A robot that hangs near switchgear has a body cover in two equal halves, front and rear, and this is the lower left corner piece of a half: 240 a year. Measured from the body's middle, 1 mm below its underside there, and seen from the front, its seam with the next cover runs, 108 mm forward, through 64 mm out at the foot, then (65, 45), (75, 57), (104, 67) and (144, 78). Towards the back the seam shifts evenly, to 6.6 mm further out and 6.6 mm lower at the body's middle plane, where the piece meets the other half. The outside carries on its neighbour's surface, from 76 mm out at the foot to about 169 mm at 75 mm up. Behind it, two link strips from the neighbour end at (130, 62), 90 mm forward, and at (80, 27), 108 mm forward; the second, which an M3 screw and a loose nut behind the strip hold, must be undone from outside. It only sees knocks and must resist flame.

Two curved pieces for each robot, with a surface that must run on into its neighbour's, justify a mould. ABS V0 resists flame and takes paint. The wall is 3 mm throughout, and its outer creases are rounded.

The mould pulls towards the front, so walls have 0.6° of draft. The seam is an edge where the mould's halves shut on each other; it leans 3.5° so that they close without scraping. At the back the edge stops 0.15 mm short of the middle plane, which leaves a 0.3 mm gap to the other half.

At (130, 62) a 6 mm boss with a cored hole takes a tapping screw through the link strip. At (80, 27) a tapered well, 7.5 mm wide at its floor, runs in from the outside. A screw there bears on a 3 mm floor and can be reached with the cover closed, and its head stays sunk. A loose nut behind the strip would turn with the screw, which then couldn't be undone from outside. So the strip's designer is asked to drill that end 2.5 mm and tap it M3, in place of its 3.2 mm hole, and to leave the nut out. The strip's 2 mm give four turns of thread, enough for a cover that only sees knocks, and the strip can't turn, because its other end is screwed to the neighbour.

The model, in FreeCAD:

```python
"""Left cheek."""

import math
import FreeCAD as App
import Part
from FreeCAD import Vector

RIGHT, BACK, UP = Vector(1, 0, 0), Vector(0, 1, 0), Vector(0, 0, 1)
FRONT = -BACK

BASE_W = 196
WALL, SEAM, PILOT, BOSS_D, DRAFT = 3, 0.3, 2.3, 6, 0.6
SLOPE, PARTING_Y = math.tan(math.radians(DRAFT)), 10  # the forms run on behind the parting
SHUT_OFF = 3.5  # the lean of each edge along which a mould's halves shut on each other
SHUT_SLOPE = math.tan(math.radians(SHUT_OFF))
BODY_W, BODY_D, FRONT_R, FLANK_R, CORNER_R, BODY_BLEND = 172, 132, 450, 1000, 66, 5
BODY_FRONT = [(76, 2, 12), (176, 82), (176, 170)]  # the lower right part, which holds the cheek
BODY_SIDE = [(115, -2), (134, 70)]
CHEEK_LINE = [(64, -5), (63, 22), (65, 45), (75, 57), (104, 67), (144, 78), (200, 103)]
LIGHT_Y = 108
LINK_PITCH = 24
CHEEK_LINK = (130, 74, 90)
CHEEK_SCREW, CHEEK_SEAT = (80, 27), 108


def arc(start, end, centre):
    radius = (start - centre).Length
    middle = centre + ((start + end) * 0.5 - centre).normalize() * radius
    return Part.Arc(start, middle, end).toShape()


def body_plan(inset):
    """The right half of the body's outline, seen from above."""
    z = -10
    front_centre = Vector(0, FRONT_R - BODY_D, z)
    flank_centre = Vector(BODY_W - FLANK_R, PARTING_Y, z)
    # the corner's arc touches both the front and the flank
    to_front, to_flank = FRONT_R - CORNER_R, FLANK_R - CORNER_R
    between = flank_centre - front_centre
    distance = between.Length
    u = between * (1 / distance)
    along = (to_front**2 - to_flank**2 + distance**2) / (2 * distance)
    across = math.sqrt(to_front**2 - along**2)
    corner = front_centre + u * along + Vector(-u.y, u.x, 0) * across

    a = Vector(0, -BODY_D + inset, z)
    b = front_centre + (corner - front_centre) * ((FRONT_R - inset) / to_front)
    c = flank_centre + (corner - flank_centre) * ((FLANK_R - inset) / to_flank)
    d = Vector(BODY_W - inset, PARTING_Y, z)
    e = Vector(0, PARTING_Y, z)
    return Part.Face(Part.Wire([
        arc(a, b, front_centre),
        arc(b, c, corner),
        arc(c, d, flank_centre),
        Part.makeLine(d, e),
        Part.makeLine(e, a),
    ]))


def front_section(y, inset):
    """The drafted front outline at that y; its true size is at y = -BASE_W / 2."""
    out = (y + BASE_W / 2) * SLOPE - inset
    (x, z, r), (x1, z1), (_, top) = BODY_FRONT
    turn = math.atan2(z1 - z, x1 - x)
    normal = Vector(math.sin(turn), 0, -math.cos(turn))
    centre = Vector(x - r * math.tan(turn / 2), y, z + r)

    a = Vector(0, y, z - out)
    b = centre - UP * (r + out)
    c = centre + normal * (r + out)
    d = Vector(x1, y, z1) + normal * out
    e = Vector(d.x, y, top)
    f = Vector(0, y, top)
    return Part.Wire([
        Part.makeLine(a, b),
        arc(b, c, centre),
        Part.makeLine(c, d),
        Part.makeLine(d, e),
        Part.makeLine(e, f),
        Part.makeLine(f, a),
    ])


def underside_edges(form):
    """The edges between the underside and the front, corner and flank."""
    (x, z, _), (x1, z1) = BODY_FRONT[:2]
    edges = []
    for edge in form.Edges:
        c = edge.CenterOfMass
        low = c.z < z + 5 + max(0, (c.x - x) * (z1 - z) / (x1 - x))
        outer = c.y < -100 or c.x > 100
        if low and outer and c.y < PARTING_Y - 1:
            edges.append(edge)
    return edges


def body_form(inset=0):
    """The lower right front of the body's outside, or what lies that far inside it."""
    form = body_plan(inset).extrude(UP * 200)
    front = Part.makeLoft([front_section(-140, inset), front_section(2 * PARTING_Y, inset)], True, True)
    form = form.common(front)

    (y0, z0), (y1, z1) = BODY_SIDE
    inward = Vector(0, z1 - z0, y1 - y0).normalize() * inset
    low = Vector(-10, -y0, z0) + inward
    high = Vector(-10, -y1, z1) + inward
    side = Part.Face(Part.makePolygon([
        low, high, Vector(-10, high.y, 200), Vector(-10, 30, 200), Vector(-10, 30, low.z), low,
    ]))
    form = form.common(side.extrude(RIGHT * 220)).removeSplitter()
    if inset in (0, WALL):
        form = form.makeFillet(BODY_BLEND - inset, underside_edges(form))
    return form


def cheek_area():
    """What lies below the cheek's seam and in front of the parting. Toward the front the seam leans, for draft on both covers."""
    points = [Vector(x, -LIGHT_Y, z) for x, z in CHEEK_LINE]
    seam = Part.BSplineCurve()
    seam.interpolate(points)
    right = Vector(points[-1].x, -LIGHT_Y, -30)
    left = Vector(points[0].x, -LIGHT_Y, -30)
    face = Part.Face(Part.Wire([
        seam.toShape(),
        Part.makeLine(points[-1], right),
        Part.makeLine(right, left),
        Part.makeLine(left, points[0]),
    ]))
    way = Vector(-SHUT_SLOPE, -1, SHUT_SLOPE)
    return face.translated(way * (SEAM / 2 - LIGHT_Y)).extrude(way * 150)


def cone(point, d, length, grows=True):
    """A drafted post from that point toward the front."""
    return Part.makeCone(d / 2, d / 2 + length * SLOPE * (1 if grows else -1), length, point, FRONT)


def make_right_cheek():
    middle = body_form(WALL / 2)
    cheek = body_form().common(cheek_area()).cut(body_form(WALL))

    # cored screw boss that grows inward from the front wall
    x, z, y = CHEEK_LINK
    spot = Vector(x, -y, z - LINK_PITCH / 2)
    boss = cone(spot, BOSS_D, 40).cut(cone(spot, PILOT + 0.1, 40, False)).common(middle)

    x, z = CHEEK_SCREW
    seat = Vector(x, -CHEEK_SEAT, z)
    well_wall = cone(seat, 11, 30).common(middle)
    cheek = cheek.fuse(boss).fuse(well_wall).removeSplitter()

    cheek = cheek.cut(Part.makeCylinder(3.2 / 2, WALL, seat, FRONT))  # clears an M3 screw; the link strip's end is to be tapped for it
    cheek = cheek.cut(cone(seat + FRONT * WALL, 7.5, 30))
    return cheek.removeSplitter()


def make_left_cheek():
    return make_right_cheek().mirror(Vector(0, 0, 0), RIGHT)


result = make_left_cheek()
Part.show(result)
```
